Please design the cover for the left side of a robot's forearm, where a timing belt runs in an open pocket. It keeps out spatter and fingers, and comes off for belt changes.

Datum: the forearm's roll axis at its rear face; x forward, z up.
- The pocket's flat rim lies 100 mm to the left of that axis and is 8.8 mm wide. Its outer edge starts at x = 4.7 and runs along z = 12.7 below and z = 118.3 above, with the top rear corner cut off from about (5, 78) to (51, 118). It then tapers to a round end of 57 mm radius about (497, 0).
- M4 threads, 9 mm deep, lie 4.3 mm inside that edge: along the top at x of about 37, 137, 231, 312, 391 and 472; round the end and along the bottom at 544, 535, 462, 367, 271, 207, 117 and 23.
- Pulleys turn at (194, 75) and (497, 0). Their screw heads stand 7.75 mm above the rim.

The forearm swings fast and gets knocked, so keep the cover light and stiff. Volume: 800 a year.

Since the pulleys' screws stand 7.75 mm proud of the rim, a flat plate won't do: the cover must be a shallow tray, more than half a metre long. I sand-cast it in A356. That gives the raised form and its thick rim in one light piece, with a simple pattern that suits 800 a year.

The tray is 13 mm high with a 4 mm top wall, so its inside stands 9 mm above the seat and clears the screws by 1.25 mm. The outline follows the forearm's edge, about 0.3 mm inside it. The cover's own rim is 10.5 mm wide.

Fourteen 4.5 mm holes match the threads. Each has a 10 mm counterbore that leaves 5 mm under the head, so ordinary short M4 screws fit and their heads are sunk. The counterbores break out through the cover's edge, where they are filed smooth. Draft of 2° and a rounded outer edge help moulding. Only the seat is faced.

CAD program (CadQuery, mm):

```python
"""Left cover."""

import math
import cadquery as cq

FOREARM_LENGTH = 795
CLEARANCE = {4: 4.5}


def toward(spot, length, angle):
    return (spot[0] + length * math.cos(math.radians(angle)), spot[1] + length * math.sin(math.radians(angle)))


ROOT_X = 298  # the forearm's rear face, from the elbow's axis
TIP_X = FOREARM_LENGTH - ROOT_X
TIP_R = 59
FOREARM_TOP = 120
LEG_SLOPE = 12.8
TIP = (TIP_X, 0)
COVER_SEAT = 100
RIM_WALL = 10.5
COVER_HEIGHT, COVER_WALL, COVER_LAND, COVER_INSET = 13, 4, 5, 2
TIP_CORNERS = [(*toward(TIP, TIP_R * math.sqrt(2), a - LEG_SLOPE), TIP_R - 1) for a in (-45, 45)]
CROWN = [(224, FOREARM_TOP, 250), (50, FOREARM_TOP, 45)]
FAR_SIDE = [(3, 11, 18), (190, 11, 150), *TIP_CORNERS, *CROWN, (3, 79, 14)]
SCREW_INSET = 6
TOP_SCREWS = [(38, 99), (137, 114), (231, 110), (312, 93), (391, 75), (472, 57)]
COVER_SCREWS = TOP_SCREWS + [(544, 27), (535, -39), (462, -45), (367, -23), (271, 0), (207, 15), (117, 20), (23, 20)]


def outline(corners, y, inset=0):
    """A closed profile at that y through (x, z, radius), counterclockwise in x and z, optionally moved in all round."""
    points = [cq.Vector(u, v) for u, v, _ in corners]
    turns = []
    for k, corner in enumerate(corners):
        come = (points[k] - points[k - 1]).normalized()
        go = (points[(k + 1) % len(points)] - points[k]).normalized()
        half = math.atan2(come.cross(go).z, come.dot(go)) / 2
        inward = cq.Vector(0, 0, 1).cross(come + go).normalized()
        tip = points[k] + inward * (inset / math.cos(half))
        radius = max(corner[2] - inset * math.copysign(1, half), min(corner[2], 3))
        reach = radius * abs(math.tan(half))
        middle = tip + inward * math.copysign(radius / math.cos(half) - radius, half)
        turns.append((tip - come * reach, middle, tip + go * reach))
    profile = cq.Workplane("XZ", origin=(0, y, 0)).moveTo(turns[-1][2].x, turns[-1][2].y)
    for start, middle, end in turns:
        profile = profile.lineTo(start.x, start.y).threePointArc((middle.x, middle.y), (end.x, end.y))
    return profile.close()


def closest_point(edges, x, z):
    """The point of a smooth closed track that lies closest to a spot."""
    spot = cq.Vector(x, 0, z)
    edge = min(edges, key=lambda e: e.distance(cq.Vertex.makeVertex(x, 0, z)))
    if edge.geomType() == "LINE":
        start = edge.startPoint()
        along = (edge.endPoint() - start).normalized()
        return start + along * (spot - start).dot(along)
    centre = edge.arcCenter()
    return centre + (spot - centre).normalized() * edge.radius()


casting = (
    outline(FAR_SIDE, COVER_SEAT - 2, COVER_INSET)
    .extrude(-(COVER_HEIGHT + 2), taper=2)
    .faces(">Y").edges().fillet(3)
)
hollow = (
    outline(FAR_SIDE, COVER_SEAT - 2, RIM_WALL + 2)
    .extrude(-(COVER_HEIGHT - COVER_WALL + 2), taper=2)
    .faces(">Y").edges().fillet(2)
)

cover = (
    casting.cut(hollow)
    .copyWorkplane(cq.Workplane("ZX", origin=(0, COVER_SEAT, 0)))
    .split(keepTop=True)
)

track = outline(FAR_SIDE, 0, SCREW_INSET).edges().vals()
screws = [closest_point(track, *spot) for spot in COVER_SCREWS]
cover = (
    cover.copyWorkplane(cq.Workplane("ZX", origin=(0, COVER_SEAT + COVER_HEIGHT, 0)))
    .pushPoints([(p.z, p.x) for p in screws])
    .cboreHole(CLEARANCE[4], 10, COVER_HEIGHT - COVER_LAND)
)

result = cover
```
